I need the small gear on the swivel motor. It drives a steel gear of 90 teeth, module 2, 20° pressure angle, whose axis is 126 mm from the motor's.

All lengths run from the motor's mounting face along its shaft. The shaft is 19 mm across, with a shoulder at 5 and its end at 55. It has a 6 mm key from 21 to 53 and an M6 thread in the end. The big gear's teeth lie from 46 to 60. The pocket's floor is at 66 on the axis and at 63.5 further out. Toward the big gear, from 32 mm off the shaft's axis, the face of a reducer's case lies at 62.

Motor and gear go in as a unit through an 80 mm bore. Peak torque is 9.5 N m, speed in use up to 2,800 rpm, reversing all day in grease. Yearly need: 1,200.

The centre distance settles the teeth: 126 mm less the big gear's 90 leaves a 36 mm pitch radius, so 36 teeth of module 2. The tips are then 76 mm across and pass the 80 mm bore.

The tooth force is small, 9.5 N m / 0.036 m = 265 N, but the pitch line runs at 10.6 m/s and reverses constantly. Wear decides, so the piece is 42CrMo4: turned, broached, hobbed, induction hardened at the teeth and ground in the bore.

From the shaft's shoulder, a 34 mm hub carries the teeth out to the gear. They are 17 mm wide, from 44 to 61, and overlap the gear's 14 mm at both ends. They stop 1 mm short of the reducer's case. A 6 mm keyway runs the length of the 19 mm bore.

The bore ends 1 mm past the shaft, so an end screw and washer clamp the pinion and not the shaft. The washer lies in a recess 28 mm across and 5 deep, which keeps the screw's head off the pocket's floor.

CAD program (CadQuery, mm):

```python
"""Swivel pinion."""

import math
import cadquery as cq

SERVO_SHOULDER = 5

# gear
module = 2
teeth = 36
backlash = 0.08
pitch_radius = module * teeth / 2

# motor
shaft = 19
reach = 55
key = (6, 32)  # width, length

# It bears on the motor shaft's shoulder at z = 0. The end screw's washer lies in a recess at the toothed end.
hub = 34
teeth_from = 39
length = 56
washer = (6.4, 24, 2)
seat = reach - SERVO_SHOULDER + 1
keyway = shaft / 2 + 0.45 * key[0]
recess = washer[1] / 2 + 2
edge = 0.5


def polar(radius, angle):
    return radius * math.cos(math.radians(angle)), radius * math.sin(math.radians(angle))


def flank(radius):
    """Half a tooth's angle at that radius, in degrees, for a 20 degree involute."""
    base = pitch_radius * math.cos(math.radians(20))
    rolls = [math.tan(a) - a for a in (math.radians(20), math.acos(min(base / radius, 1)))]
    return math.degrees(math.pi / 2 / teeth - backlash / 2 / pitch_radius + rolls[0] - rolls[1])


root, foot, tip = (pitch_radius + k * module for k in (-1.25, -0.95, 1))
land = flank(foot) + math.degrees(0.1 * module / root)

outline = cq.Workplane("XY", origin=(0, 0, teeth_from)).moveTo(*polar(root, -land))
for k in range(teeth):
    turn = 360 * k / teeth
    rise, fall = ([polar(r, turn + side * flank(r)) for r in (foot, pitch_radius, tip)] for side in (-1, 1))
    outline = (
        outline.lineTo(*rise[0])
        .threePointArc(rise[1], rise[2])
        .lineTo(*fall[2])
        .threePointArc(fall[1], fall[0])
        .lineTo(*polar(root, turn + land))
        .lineTo(*polar(root, turn + 360 / teeth - land))
    )

wheel = (
    outline.close()
    .extrude(length - teeth_from)
    .union(cq.Workplane("XY").circle(hub / 2).extrude(teeth_from))
    .cut(cq.Workplane("XY").circle(shaft / 2).extrude(length))
    .cut(cq.Workplane("XY", origin=(0, 0, seat)).circle(recess).extrude(length - seat))
)
wheel = wheel.faces("<Z").edges().chamfer(edge)
wheel = wheel.edges(cq.selectors.NearestToPointSelector((0, 0, length))).chamfer(edge)
wheel = wheel.cut(cq.Workplane("XY").box(keyway, key[0], seat, centered=(False, True, False)))

result = wheel
```
